One side of a small camera head turns on a motor, the other on a ball bearing. The trunnion is the stub shaft on the bearing side. Measure from the head's flat side face, outward positive.

- Head: nylon wall, 2.5 mm thick, with a 13.3 mm hole; the shaft is bonded there.
- Bearing 6802: 15 x 24 x 5 mm. Its near face lies 2.5 mm out. Only the inner ring, which is 17.9 mm in outside diameter, may be touched.
- The fixed cover's face is 1 mm from the head.
- The camera's 3 mm lead passes along the axis in a silicone sleeve, 9 mm in outside diameter.
- Load about 30 N across the shaft in a hard landing; the swing is under a turn.
- The bearing must run without play, or the picture shakes.
- 60 a year.

The bearing decides this part. A printed journal wouldn't hold a hundredth of a millimetre, so I turn it from 6061 aluminium, which is light and easily strong enough for 30 N.

The journal is 15.01 mm for a light press fit with no play. It is 6 mm long, 1 mm more than the bearing, and has a 0.5 mm chamfer to start the ring.

A collar of 17 mm diameter and 2.5 mm length sets the bearing's distance from the head. It stays below 17.9 mm, so it touches the inner ring only, and it gives a flat shoulder against the nylon wall.

Behind it a 13 mm spigot fills the wall's 2.5 mm, with 0.15 mm all round for glue. A 9 mm bore runs through for the lead's sleeve. That leaves 2 mm of wall at the spigot and 3 mm at the journal. Journal, bore and spigot are cut in one chucking, so they share an axis.

CAD program (build123d, mm):

```python
"""Trunnion. Bonded into the head's side at z = 0; its journal takes a 6802 bearing, and the camera's lead runs through it"""

from build123d import *

HEAD_W = 80
TURRET_WALL = 2.5
GIMBAL_BORE = 9
TILT_BEARING = (15, 24, 5)
BEARING_X = -42.5
TRUNNION_SPIGOT, TRUNNION_COLLAR, JOURNAL, JOURNAL_LENGTH = 13, 17, TILT_BEARING[0] + 0.01, 6


def rod(at, along, d, length):
    return Solid.make_cylinder(d / 2, length, Plane(at, z_dir=along))


UP = (0, 0, 1)
DOWN = (0, 0, -1)
COLLAR_LENGTH = -BEARING_X - HEAD_W / 2

with BuildPart() as p:
    add([rod((0, 0, 0), DOWN, TRUNNION_SPIGOT, TURRET_WALL), rod((0, 0, 0), UP, TRUNNION_COLLAR, COLLAR_LENGTH), rod((0, 0, COLLAR_LENGTH), UP, JOURNAL, JOURNAL_LENGTH)])
    chamfer(p.edges().sort_by(Axis.Z)[-1], 0.5)
    Hole(GIMBAL_BORE / 2)

result = p.part
```
